Inner half of the case round a switch deck's spring drive; 1,000 a year, rooms to 40 °C. Origin: shaft axis (y) crossing rotor axis (x). The other half joins at y = 0; a gear turns beyond y = 59.

Inside:
- crank journal 24, shoulder at y 45.8; the gear's 24 journal enters from y 58 to 55
- on y = 0: journal 44 in the right wall; pivots 12 at z ±75, ending at x ±42.1, each pair loaded with 1,030 N at x 11.5
- pillars 12 at x −9, z ±54, ending at y 55
- cam plate, back at y 30.5, sliding 28 mm along z

Outside:
- neighbours at x ±42.5, the right one clamped by M6 studs, y 48, z ±72
- M5 case screws, x ±34, z ±88.5
- left, a tenon 10 × 20 at y 44, pushing up to 1.4 kN along z
- four microswitches round the shaft, ±54° and ±134° from +z, screws 9.5 apart, 31.5 out, their leads tied to this half; on the rear deck only, where the gear turns beyond y = 67
- gap covers: tongues 2 thick at z ±94, notches 26.4 × 4.2 at the rim

So many bearings, sockets and screw seats in one insulating box call for a moulding. Glass-filled, flame-retardant polyamide is stiff enough and can serve as the bearing material.

The box is split through the rotor axis. The 44 mm journal and the spring pivots therefore lie in half-holes, and the drive is laid in before the other half closes it. The more heavily loaded pivot takes 1,030 × 52.3 / 81.6 = 660 N; on 12 × 2.6 mm of wall that is 21 MPa.

The floor is 3 mm, like the walls at the open edge, and ribs 2 mm thick and 4 mm high stiffen the floor. The hub rises to y = 46, which gives a bore 12 mm long for both the crank's and the gear's journal, with at least 0.2 mm of clearance. The pillars' bosses and two ledges end at y = 30.7, so the cam plate has four places to run on.

The tenon's slot is 20.2 mm along the thrust but 11 mm across, so it takes load only in the thrust's direction. Two tabs, 26 mm wide, stop the gap covers from sliding.

The model, in FreeCAD:

```python
"""Mechanism lid. The inner half. The crank turns in its hub; the cam slide runs on the pillars' bosses and on two ledges behind the rack.
Outside it holds the wheel covers, and at the rear the position switches and their leads."""

import FreeCAD as App
import Part
from FreeCAD import Vector
from math import degrees, radians, sqrt, tan

DRAFT = 0.5
DEEP_DRAFT = 1
ROOT_R = 0.8  # inside corners of mouldings and castings
FIT = 0.2
BRIDGE_SLOT, BRIDGE_PITCH = (4, 1.6), 6  # a tie goes through two slots of a moulded wall
MECH_W = 85
DECK_D, DECK_H, DECK_GAP = 116, 200, 20
SWITCH_D = 2 * DECK_D + DECK_GAP
DECK_YS = (SWITCH_D - DECK_D / 2, DECK_D / 2)  # I at the rear, II in front
COVER_T = 2
LINE_W, LINE_DEEP = 1.2, 0.7
TONGUE_Z = 94
DECK_TAB = (26, 4)
SHROUD_YS, SHROUD_NOTCH, SHROUD_DEEP = (-36, 17), (6, 12), 1.8  # notches for terminal shrouds, from the middle of a deck
STUD_Y = 48
STUD_Z = 72
LAP = 2
JOURNAL_D = 44
CASE_WALL = 3
HUB_D = 24
CASE_BOLT_X = 34
CASE_BOLT_Z = 88.5
CASE_RECESS = 6
INSERT_D = 7
INSERT_L = 12
LID_CORE_L = 10
LIP_Z = 46
RACK_W = 12
CRANK_HUB_Y = 46
SLIDE_Y = 22.5
SLIDE_T = 8
GUIDES = [(-9, -54), (-9, 54)]
GUIDE_D = 12
GUIDE_BOSS = 18
LEDGE_Z = 40
GUIDE_Y = SLIDE_Y + SLIDE_T + FIT
ANCHOR_Z = 75
ANCHOR_PIVOT = 12
MICRO_TURNS = (-134, -54, 54, 134)  # the cam works these switches up to 6, up to 86, from 94 and from 174 degrees of the shaft
MICRO_R = 24
MICRO_HOLES = [(x, -7.5) for x in (-4.75, 4.75)]
LID_BRIDGES = [(0, 47, 0), (34, 6, 90), (0, -63, 90), (-17, -80, 0)]  # for the leads of the position switches: x, -z, slope of the leads
SEAM_SLOT_W = 43
SEAM_SLOT_D = 1.5
FLOOR_Y, BOSS_H, RIB_T = DECK_D / 2 - CASE_WALL, 5, 2
RIB_Y = FLOOR_Y - 4
SEAM_Y = 97
GEAR_PLATE_T = 10
TENON_W = 20
TENON_ROOM = 0.5
AXES = {"x": Vector(1, 0, 0), "y": Vector(0, 1, 0), "z": Vector(0, 0, 1)}
PLANES = {"x": App.Rotation(Vector(1, 1, 1), 120), "y": App.Rotation(Vector(1, 0, 0), 90), "z": App.Rotation()}  # sketch axes: (y, z), (x, z), (x, y)
CENTRE = [(0, 0)]


def both(size):
    return (-size, size)


def corners(u, v):
    return [(a, b) for a in both(u) for b in both(v)]


def row(count, pitch):
    """Evenly spaced places about zero."""
    return [(k - (count - 1) / 2) * pitch for k in range(count)]


def lean(depth, draft=DRAFT):
    """How far a drafted face falls back over a depth."""
    return depth * tan(radians(draft))


def discs(d, at=CENTRE):
    """Discs whose seams lie at -u, so that holes halved by the rim keep one face."""
    circles = [Part.makeCircle(d / 2, Vector(u, v, 0)).rotated(Vector(u, v, 0), Vector(0, 0, 1), 180) for u, v in at]
    return [Part.Face(Part.Wire([circle])) for circle in circles]


def outline(points):
    """A polygon."""
    return [Part.Face(Part.makePolygon([Vector(u, v, 0) for u, v in points + points[:1]]))]


def rects(w, h, at=CENTRE, r=0):
    a, b = w / 2, h / 2
    if r:
        k = r * (1 - sqrt(0.5))
        ends = [(r - a, -b), (a - r, -b), (a, r - b), (a, b - r), (a - r, b), (r - a, b), (-a, b - r), (-a, r - b)]
        ends = [Vector(u, v, 0) for u, v in ends]
        middles = [Vector(u, v, 0) for u, v in ((a - k, k - b), (a - k, b - k), (k - a, b - k), (k - a, k - b))]
        edges = []
        for i in range(4):
            edges.append(Part.makeLine(ends[2 * i], ends[2 * i + 1]))
            edges.append(Part.Arc(ends[2 * i + 1], middles[i], ends[(2 * i + 2) % 8]).toShape())
        face = Part.Face(Part.Wire(edges))
    else:
        face = outline([(-a, -b), (a, -b), (a, b), (-a, b)])[0]
    return [face.translated(Vector(u, v, 0)) for u, v in at]


def tie_slots(*bridges):
    """The two slots beside each bridge: its place, and the slope of the leads that lie on it."""
    slots = rects(*BRIDGE_SLOT, [(0, v) for v in row(2, BRIDGE_PITCH)], r=0.5)
    return [slot.rotated(Vector(0, 0, 0), Vector(0, 0, 1), slope).translated(Vector(u, v, 0)) for u, v, slope in bridges for slot in slots]


def rounded(sketch, r):
    """The sketch with all its outer corners rounded."""
    return [face for cell in sketch for face in cell.makeOffset2D(-r).makeOffset2D(r).Faces]


def tapered(face, way, draft):
    """A prism on a face; it narrows along way (widens, if draft is negative). Arcs must run smoothly into their neighbours."""
    fall = lean(way.Length, draft)
    edges = face.OuterWire.OrderedEdges
    if len(edges) == 1:
        circle = edges[0].Curve
        return Part.makeCone(circle.Radius, circle.Radius - fall, way.Length, circle.Center, way)

    points = [vertex.Point for vertex in face.OuterWire.Vertexes]
    inward = [Vector(0, 0, 0) for _ in points]
    spans = []
    for edge in edges:
        first, last = edge.ParameterRange
        a, b = [min(range(len(points)), key=lambda k: (points[k] - edge.valueAt(t)).Length) for t in (first, last)]
        middle = edge.valueAt((first + last) / 2)
        if isinstance(edge.Curve, Part.Circle):
            normals = [(edge.Curve.Center - p).normalize() for p in (points[a], points[b], middle)]
        else:
            normals = [way.cross(points[b] - points[a]).normalize()] * 3
        if face.distToShape(Part.Vertex(middle + normals[2] * 0.01))[0] > 1e-5:
            normals = [normal * -1 for normal in normals]
        inward[a] = inward[a] + normals[0]
        inward[b] = inward[b] + normals[1]
        spans.append((edge, a, b, middle + way + normals[2] * fall))

    ends = [p + way + n * (2 * fall / n.dot(n)) for p, n in zip(points, inward)]
    sides, rim = [], []
    for edge, a, b, middle in spans:
        if isinstance(edge.Curve, Part.Circle):
            first, last = edge.ParameterRange
            sides.append(Part.makeLine(points[a], ends[a]).revolve(edge.Curve.Center, edge.Curve.Axis, degrees(last - first)))
            rim.append(Part.Arc(ends[a], middle, ends[b]).toShape())
        else:
            sides.append(Part.Face(Part.makePolygon([points[a], points[b], ends[b], ends[a], points[a]])))
            rim.append(Part.makeLine(ends[a], ends[b]))
    skin = Part.makeCompound([face, *sides, Part.Face(Part.Wire(rim))])
    skin.sewShape()
    return Part.makeSolid(skin.Shells[0])


def prisms(axis, span, sketch, draft=0):
    """Extrudes a sketch along an axis over span; with draft it narrows toward the span's end (widens, if negative)."""
    start, end = span
    place = App.Placement(AXES[axis] * start, PLANES[axis]).toMatrix()
    way = AXES[axis] * (end - start)
    faces = [face.transformed(place) for face in sketch]
    return [tapered(face, way, draft) if draft else face.extrude(way) for face in faces]


def pad(part, axis, span, sketch, draft=0):
    return part.fuse(prisms(axis, span, sketch, draft)).removeSplitter()


def cut(part, axis, span, sketch, draft=0):
    return part.cut(prisms(axis, span, sketch, draft)).removeSplitter()


def blend(part, floor_y, r):
    """Rounds the roots of all walls that rise from the floors at floor_y."""
    floors = [face for face in part.Faces if all(abs(vertex.Y - floor_y) < 1e-4 for vertex in face.Vertexes)]
    return part.makeFillet(r, [edge for floor in floors for edge in floor.Edges])


def frame_room(depth=0):
    inset = CASE_WALL + lean(depth, DEEP_DRAFT)
    return rects(MECH_W - 2 * inset, DECK_H - 2 * inset, r=2 * CASE_WALL - inset)


def frame_tub(rib_x, hub_y, lands, bosses):
    """Half of a mechanism's case, open at y = 0. Its floor is ribbed; lands stay level with the ribs, bosses stand between them."""
    x, y, z = MECH_W / 2, DECK_D / 2, DECK_H / 2
    hub, seats = discs(HUB_D + 2 * CASE_WALL), rects(16, 18, corners(CASE_BOLT_X - 1, CASE_BOLT_Z + 0.5), r=3)
    insert_bosses = rects(14, 12, corners(CASE_BOLT_X, STUD_Z), r=1.5)
    ribs = [*rects(RIB_T, DECK_H, [(u, 0) for u in both(rib_x)]),
            *rects(MECH_W, RIB_T, CENTRE + [(0, v) for level in (LEDGE_Z, GUIDES[1][1], STUD_Z) for v in both(level)])]
    cells = frame_room(RIB_Y)[0].cut([*ribs, *hub, *seats, *insert_bosses, *discs(GUIDE_BOSS, GUIDES), *lands]).Faces
    part = prisms("x", both(x), outline([(0, -z), (y, lean(y) - z), (y, z - lean(y)), (0, z)]))[0]
    part = cut(part, "y", (0, RIB_Y), frame_room(), DEEP_DRAFT)
    part = cut(part, "y", (RIB_Y, FLOOR_Y), rounded(cells, ROOT_R), DEEP_DRAFT)
    part = pad(part, "y", (FLOOR_Y, FLOOR_Y - BOSS_H), bosses, DRAFT)
    part = blend(part, FLOOR_Y, 0.6)
    part = pad(part, "y", (RIB_Y, hub_y), hub, DRAFT)
    part = pad(part, "y", (RIB_Y, FLOOR_Y - CASE_RECESS), seats, DRAFT)
    part = pad(part, "y", (RIB_Y, STUD_Y - INSERT_D / 2 - CASE_WALL), insert_bosses, DRAFT)
    part = pad(part, "y", (RIB_Y, 0), rects(12, 14.6, corners(CASE_BOLT_X + 0.5, CASE_BOLT_Z + 2.2), r=2), DRAFT)  # hollow posts round the bolts
    return cut(part, "y", (0, FLOOR_Y - CASE_RECESS), rects(9, 11.6, corners(CASE_BOLT_X + 1, CASE_BOLT_Z + 2.7), r=1.5), DRAFT)


def insert_cores(length):
    """Pockets behind the bosses of the inserts."""
    return rects(length, 7, corners(MECH_W / 2 - 2.5 - length / 2, STUD_Z), r=1.5)


def frame_openings(part, notch_y, hub_y, core_l):
    """What both halves have: lips and rebates, bolt holes, bearings, holes for inserts, and the notches on top and below."""
    x, y, z = MECH_W / 2, DECK_D / 2, DECK_H / 2
    edge = x - CASE_WALL
    notches = rects(*SHROUD_NOTCH, [(u, notch_y) for u in both(edge - SHROUD_NOTCH[0] / 2)], r=0.5)
    steel = [
        *prisms("y", (0, LAP + FIT), rects(CASE_WALL, 30.1, [(u, -LIP_Z) for u in both(edge)]), 2),
        *prisms("y", (y, y - CASE_RECESS), rects(13, 15, corners(CASE_BOLT_X, CASE_BOLT_Z + 1), r=4), DRAFT),
        *prisms("y", (y, FLOOR_Y - 0.5), insert_cores(core_l), DRAFT),
        *prisms("y", (FLOOR_Y - CASE_RECESS, y), discs(5.3, corners(CASE_BOLT_X, CASE_BOLT_Z))),
        *prisms("y", (hub_y, y), discs(HUB_D + FIT), -DRAFT),
        *prisms("x", (x - 4, x), discs(JOURNAL_D + FIT)),
        *prisms("y", (0, SEAM_SLOT_D), rects(SEAM_SLOT_W, 8, [(0, v) for v in both(z)])),
        *prisms("x", both(x), discs(ANCHOR_PIVOT + FIT, [(0, v) for v in both(ANCHOR_Z)])),
    ]
    for side in both(1):
        steel += prisms("x", (side * x, side * (x - INSERT_L - 1)), discs(INSERT_D, [(STUD_Y, v) for v in both(STUD_Z)]))
        steel += prisms("z", (side * z, side * (z - SHROUD_DEEP)), notches, 2)
        steel += prisms("z", (side * z, side * (z - LINE_DEEP)), rects(LINE_W, notch_y, [(u, notch_y / 2) for u in both(edge - LINE_W)]))
    part = pad(part, "y", (0, -LAP), rects(CASE_WALL / 2 - 0.1, 30, [(u, LIP_Z) for u in both(x - 0.75 * CASE_WALL - 0.05)]), 2)
    return part.cut(steel).removeSplitter()


def guide_bosses(part, top, floor):
    """The sockets of the guide pillars."""
    part = pad(part, "y", (RIB_Y, top), discs(GUIDE_BOSS, GUIDES), DRAFT)
    return cut(part, "y", (floor, top), discs(GUIDE_D + 0.1, GUIDES), -DRAFT)


def mortise(origin_y=0):
    """Takes a tenon of the gear plate: close in the line of the gears' thrust, free across the plate."""
    return rects(GEAR_PLATE_T + 2 * TENON_ROOM, TENON_W + FIT, [(SEAM_Y + GEAR_PLATE_T / 2 - origin_y, 0)], r=TENON_ROOM)


x, y, top = MECH_W / 2, DECK_D / 2, DECK_H / 2 - lean(DECK_D / 2)
switch_screws = [tuple(App.Rotation(Vector(0, 0, 1), turn).multVec(Vector(u, MICRO_R - v, 0)))[:2] for u, v in MICRO_HOLES for turn in MICRO_TURNS]
ledges = rects(RACK_W + 5, CASE_WALL, [(x - 1 - (RACK_W + 5) / 2, z) for z in both(LEDGE_Z)], r=1)

part = frame_tub(-GUIDES[0][0], CRANK_HUB_Y, ledges, discs(5, switch_screws))
part = pad(part, "y", (RIB_Y, GUIDE_Y), ledges, DRAFT)
part = guide_bosses(part, GUIDE_Y, FLOOR_Y)
part = frame_openings(part, SHROUD_YS[1], CRANK_HUB_Y, LID_CORE_L)
part = cut(part, "x", (CASE_WALL + 1 - x, -x), mortise(DECK_YS[1]), -DRAFT)
part = pad(part, "y", (y, y + DECK_TAB[1]), rects(DECK_TAB[0], COVER_T, [(0, z) for z in both(top - COVER_T / 2)]), DRAFT)
part = cut(part, "y", (FLOOR_Y - BOSS_H, y), discs(1.7, switch_screws))
part = cut(part, "y", (y, FLOOR_Y - 0.6), tie_slots(*[(u, -v, slope) for u, v, slope in LID_BRIDGES]), -DRAFT)
part = cut(part, "y", (y - 1.4, y), rects(MECH_W, COVER_T + 2 * FIT, [(0, z) for z in both(TONGUE_Z)]))

result = part
Part.show(result)
```
